Beside a robot's elbow, this part carries a 1.6 kg motor and keeps dust off its toothed belt; 400 a year. Lengths along the shaft are from the motor's mounting face. The elbow has a flat pad, 37 mm from the motor's axis, with M5 threads at 8 and 32 mm, 43 mm to either side of the axis, and a belt window from 10 to 36 mm, 50 mm wide. The motor has a 60 mm square flange, a 50 mm pilot 2.5 mm high and four M5 screws on a 70 mm circle. These run into a loose plate, 59 mm square and 5 thick. The 41 mm pulley ends at 27 mm. The motor moves 2 mm outward to tighten the belt, which pulls up to 170 N. To hang the belt, it comes 7 mm inward with its pilot drawn out. A flat lid closes the side opposite the motor.

The case is bracket, slide and dust cover in one, so it is milled from a block of 6061-T6. It needs no pattern and holds the motor square to the belt.

It is 40 mm deep, which covers the window with 4 mm to spare. The motor's wall is 8 mm thick, the others 7, enough for the lid's M3 threads. The room is 60 mm wide, so the 59 mm plate slides but cannot turn. The belt's pull presses the case onto its pad and does not load the four foot screws. These stand on ears outside the walls, where a key reaches them.

The slots decide whether dust gets in. The pilot's slot lets the motor go 2 mm out and only 3 mm in, so it ends 28.1 mm from the axis, under the flange's 30 mm in the nominal place. With 7 mm inward it would lie open. At the full 2 mm outward the tips of the screws' slots still show by 0.5 mm and the pilot's slot by 0.1 mm, so once the belt is tight a bead of silicone sealant goes along the flange's inner edge. The pulley still passes: 7 mm inward its rim is at 27.5 mm. The case is tumbled and painted.

The part in FreeCAD (millimetres):

```python
"""Belt case, placed as on the elbow: the mounting face of the motor (J4) is at x = 120, its shaft points to +x along y = 95, z = 115, and the pad is at y = 58."""

import math
import FreeCAD as App
import Part
from FreeCAD import Vector

X = Vector(1, 0, 0)
Y = Vector(0, 1, 0)
SIDES = (-1, 1)
PITCH = {3: 0.5, 4: 0.7, 5: 0.8, 6: 1, 8: 1.25, 10: 1.5, 12: 1.75, 16: 2}  # ISO 261
CLEARANCE = {3: 3.4, 4: 4.5, 5: 5.5, 6: 6.6, 8: 9, 10: 11, 12: 13.5, 16: 18}
DRILL_POINT = 140

ELBOW_OFFSET = 115
SERVO_PILOT, SERVO_CIRCLE = 50, 70
BELT_CENTRES = 95
BELT_TRAVEL = 2
PILOT_SLACK, SCREW_SLACK = 3, 1  # the belt case's slots reach only so far in, and end under the J4 motor's flange: it takes its belt with the pilot drawn out
FAR_PAD_Y = 58
CASE_BACK, CASE_FRONT, CASE_WALL, CASE_END, CASE_HALF, CASE_ROOM, CASE_EAR, CASE_FOOT = 120, 160, 8, 135, 37, 30, 49, 8  # belt case
CASE_SCREWS = [(x, ELBOW_OFFSET + side * 43) for x in (128, 152) for side in SIDES]
CASE_LID_SCREWS = [(y, ELBOW_OFFSET + side * 33.5) for y in (72, 128) for side in SIDES]


def polar(radius, angle, centre=(0, 0)):
    return centre[0] + radius * math.cos(math.radians(angle)), centre[1] + radius * math.sin(math.radians(angle))


def tapped(out, at, size, depth):
    """The tools for a blind tapped hole: the thread, the pilot drill and its point."""
    pitch = PITCH[size]
    pilot = (size - pitch) / 2
    deep = depth + 2.5 * pitch  # how deep the drill goes at its full diameter
    point = pilot / math.tan(math.radians(DRILL_POINT / 2))
    return [
        Part.makeCylinder(size / 2, depth, at, -out),
        Part.makeCylinder(pilot, deep, at, -out),
        Part.makeCone(pilot, 0, point, at - out * deep, -out),
    ]


def clear(out, at, size, depth):
    return Part.makeCylinder(CLEARANCE[size] / 2, depth, at, -out)


def belt_case_slots():
    """Middle (y, z), travel and width of the slots that the J4 motor slides in."""
    pilot, circle = ((BELT_CENTRES + (BELT_TRAVEL - slack) / 2, ELBOW_OFFSET) for slack in (PILOT_SLACK, SCREW_SLACK))
    return [(pilot, PILOT_SLACK + BELT_TRAVEL, SERVO_PILOT + 0.2), *((polar(SERVO_CIRCLE / 2, 45 + 90 * k, circle), SCREW_SLACK + BELT_TRAVEL, CLEARANCE[5]) for k in range(4))]


def slot(middle, travel, width):
    y, z = middle
    y0, y1, r = y - travel / 2, y + travel / 2, width / 2
    a = Vector(CASE_BACK, y0, z - r)
    b = Vector(CASE_BACK, y1, z - r)
    c = Vector(CASE_BACK, y1, z + r)
    d = Vector(CASE_BACK, y0, z + r)
    wire = Part.Wire([
        Part.LineSegment(a, b).toShape(),
        Part.Arc(b, Vector(CASE_BACK, y1 + r, z), c).toShape(),
        Part.LineSegment(c, d).toShape(),
        Part.Arc(d, Vector(CASE_BACK, y0 - r, z), a).toShape(),
    ])
    return Part.Face(wire).extrude(X * (CASE_FRONT - CASE_BACK))


def belt_case_room():
    room = Part.makeBox(
        CASE_FRONT - CASE_BACK, CASE_END - 7 - (FAR_PAD_Y - 10), 2 * CASE_ROOM,
        Vector(CASE_BACK + CASE_WALL, FAR_PAD_Y - 10, ELBOW_OFFSET - CASE_ROOM))
    return room.makeFillet(6.5, [e for e in room.Edges if e.BoundBox.XLength > 1])


foot_top = FAR_PAD_Y + CASE_FOOT
profile = [
    (FAR_PAD_Y, ELBOW_OFFSET - CASE_EAR),
    (foot_top, ELBOW_OFFSET - CASE_EAR),
    (foot_top, ELBOW_OFFSET - CASE_HALF),
    (CASE_END, ELBOW_OFFSET - CASE_HALF),
    (CASE_END, ELBOW_OFFSET + CASE_HALF),
    (foot_top, ELBOW_OFFSET + CASE_HALF),
    (foot_top, ELBOW_OFFSET + CASE_EAR),
    (FAR_PAD_Y, ELBOW_OFFSET + CASE_EAR),
]
points = [Vector(CASE_BACK, y, z) for y, z in profile]
case = Part.Face(Part.makePolygon(points + points[:1])).extrude(X * (CASE_FRONT - CASE_BACK))

for middle, travel, width in belt_case_slots():
    case = case.cut(slot(middle, travel, width))
case = case.cut(belt_case_room())

for x, z in CASE_SCREWS:
    case = case.cut(clear(Y, Vector(x, foot_top, z), 5, CASE_FOOT))
for y, z in CASE_LID_SCREWS:
    for tool in tapped(X, Vector(CASE_FRONT, y, z), 3, 7.5):
        case = case.cut(tool)

result = case.removeSplitter()
Part.show(result)
```
